- Ends an air tube in a dryer's regeneration circuit, so that valves and ducts can be unbolted.
- Tube: steel, 102 mm outside, 2 mm wall, square to the joint. It ends 2 mm behind the joint's face.
- Opposite flange: four M8 threads, evenly spaced on a 132 mm circle. The screws come from this side; their hexagon heads are 13 mm across flats.
- Between the two lies a flat mica gasket, 2 mm thick with a 102 mm bore.
- The air reaches 270 °C, at up to 14 kPa.
- The joint must stay tight through repeated heating and cooling.
- We need 100 a year.

This is a slip-on ring, laser-cut from 8 mm S235 plate and welded to the tube. At 100 a year a flat blank is all it needs, and the same steel as the tube welds easily and grows with it.

- **Bore, 102.4 mm:** the tube slides in with 0.2 mm all round. As it stops 2 mm short, the inner weld stays behind the gasket face.
- **Screw holes, 9 mm:** they clear M8. On the 132 mm circle about 7 mm remains between the tube and the corners of a screw head, which leaves room for the outer weld.
- **Outside, 156 mm:** 7.5 mm of metal remains beyond each hole.
- **Thickness:** pressure is no burden. Even over the whole face it gives 0.014 × 19,100 mm² = 268 N, or 67 N a screw. The 8 mm is for stiffness, since the hard mica must be pressed evenly between screws 93 mm apart.

The part in FreeCAD (millimetres):

```python
"""Regen flange."""

import math
import FreeCAD as App
import Part
from FreeCAD import Vector

SLIP = 0.4  # play of a cut hole round what is welded into it
REGEN_D = 102
FLANGE_T = 8
REGEN_FLANGE = (156, 132, 4)
CLEAR = {4: 4.5, 5: 5.5, 6: 6.6, 8: 9, 10: 11, 12: 13.5}


def polar(r, angle):
    return r * math.cos(math.radians(angle)), r * math.sin(math.radians(angle))


def bolt_circle(flange):
    return [polar(flange[1] / 2, (k + 0.5) * 360 / flange[2]) for k in range(flange[2])]


def disc(d, t, hole=0, *drilled):
    """A round plate on z = 0; drilled: pairs of a diameter and its places."""
    plate = Part.makeCylinder(d / 2, t)
    if hole:
        plate = plate.cut(Part.makeCylinder(hole / 2, t))
    for size, points in drilled:
        for x, y in points:
            plate = plate.cut(Part.makeCylinder(size / 2, t, Vector(x, y, 0)))
    return plate


sizes = REGEN_FLANGE
hole = REGEN_D + SLIP
t = FLANGE_T
screw = CLEAR[8]

result = disc(sizes[0], t, hole, (screw, bolt_circle(sizes)))
Part.show(result)
```
